We need a grip for lifting a water probe and its holder out of a well in a moored buoy. One person in gloves pulls it up by hand. The holder weighs about 9 kg, but marine growth can hold it fast, so allow a pull of 400 N.

The grip is joined for good to a 5 mm stainless 316 plate with three arms, each 54 mm wide. Take the well's axis as datum, with z = 0 on the plate's upper face. The grip's two feet stand on the arms' centrelines at x = −35, y = ±60 mm. A 7 mm cable rises at x = −62, y = 0 and must stay free. Nothing limits the height. Salt spray and sun all year; 120 a year.

A gloved hand, a 400 N pull and constant salt water point to a plain bent rod with no joints of its own. I use stainless 316, the same as the plate, so the two weld together and neither corrodes the other.

The legs stand 120 mm apart to meet the given feet, which leaves 110 mm clear between them. The grip's centreline is 50 mm up, so 45 mm stays free for the fingers.

With the whole pull at mid-span and the ends taken as free to turn, the moment is 400 × 120 / 4 = 12 N·m. A 10 mm rod has a section modulus of 98 mm³, so the stress is 122 MPa, below the roughly 200 MPa at which annealed 316 yields.

Both corners are bent to a 20 mm radius, twice the rod's diameter, in one plane. The ends are cut square and stand flat on the plate for a weld all round.

The part in CadQuery (millimetres):

```python
"""Well handle.

The origin lies midway between the feet on the plate's upper face, at the brief's x = -35, y = 0.
The feet stand along x here, and along y in the brief: turn the part by 90 degrees about z to place it.
"""

import cadquery as cq

HANDLE_D = 10
HANDLE_W = 120
HANDLE_H = 50
HANDLE_BEND = 20


d = HANDLE_D
width = HANDLE_W
height = HANDLE_H
bend = HANDLE_BEND

path = (
    cq.Workplane("XZ")
    .moveTo(-width / 2, 0)
    .lineTo(-width / 2, height - bend)
    .tangentArcPoint((bend, bend))
    .lineTo(width / 2 - bend, height)
    .tangentArcPoint((bend, -bend))
    .lineTo(width / 2, 0)
)

result = cq.Workplane("XY", origin=(-width / 2, 0, 0)).circle(d / 2).sweep(path)
```
